A bevel pinion in a robotic finger's drive pushes sideways with up to 170 N, too much for the 3 mm shaft of the gear head that turns it. We need a bearing that passes this force to the aluminium base above the gear head.

The base's floor is 2 mm thick, with a 9.5 mm hole, and its underside is the datum. The gear head bolts against that underside, and its pilot, 7 mm across, stands 1 mm up into the hole. The pinion's ground hub, 6.98 mm across, runs from 1.1 to 2.48 mm above the datum, where it widens into teeth 9.4 mm across. Pilot and hub share one axis, and the gear head must be centred in the hole. It turns at about 23 rpm in grease. Gear head, bearing and pinion must come out downward as one unit. Twenty a year.

One plain ring can do both jobs. Its 7.02 mm bore fits over the pilot, where it is bonded, and the same bore carries the pinion's hub above. The outside is 9.47 mm, so it centres the gear head in the 9.5 mm hole with 0.03 mm of play and still slides out with the pinion.

The length is 2.4 mm. That stops 0.08 mm below the point where the hub widens, and leaves 1.3 mm of hub in the bore. The middle of that length is 1.75 mm above the datum, but the teeth push at about 4 mm, so the bush carries more than 170 N and the shaft holds the other end of the lever. With the gear head's front bearing taken as 2 mm below the datum, the bush carries 170 × (4 + 2)/(1.75 + 2) = 272 N, and the mean pressure is 272/(6.98 × 1.3) = 30 MPa. The teeth lie above the bush, so its upper edge sees more than that. The shaft is left with 272 − 170 = 102 N at its front bearing; check that against the gear head's data sheet before ordering.

At 23 rpm the hub slides at less than 10 mm/s, which suits greased phosphor bronze. A ball bearing would not fit in a wall of 1.2 mm. The bush is turned in one chucking, which keeps bore and outside true to each other. A 0.3 mm chamfer on the upper outside edge leads it into the hole.

The model, in CadQuery:

```python
"""Pinion bush. On the pilot of the gear head, which it centres in the base; the pinion's hub runs in it, so the base takes the tooth force."""

import cadquery as cq

LEAD_IN = 0.3
HEAD_PILOT = 7
PINION_BUSH = (HEAD_PILOT + 0.02, 9.47, 2.4)

bore, outside, length = PINION_BUSH
r, c = outside / 2, LEAD_IN

result = (
    cq.Workplane("XZ")
    .polyline([(bore / 2, 0), (r, 0), (r, length - c), (r - c, length), (bore / 2, length)])
    .close()
    .revolve(360, (0, 0), (0, 1))
)
```
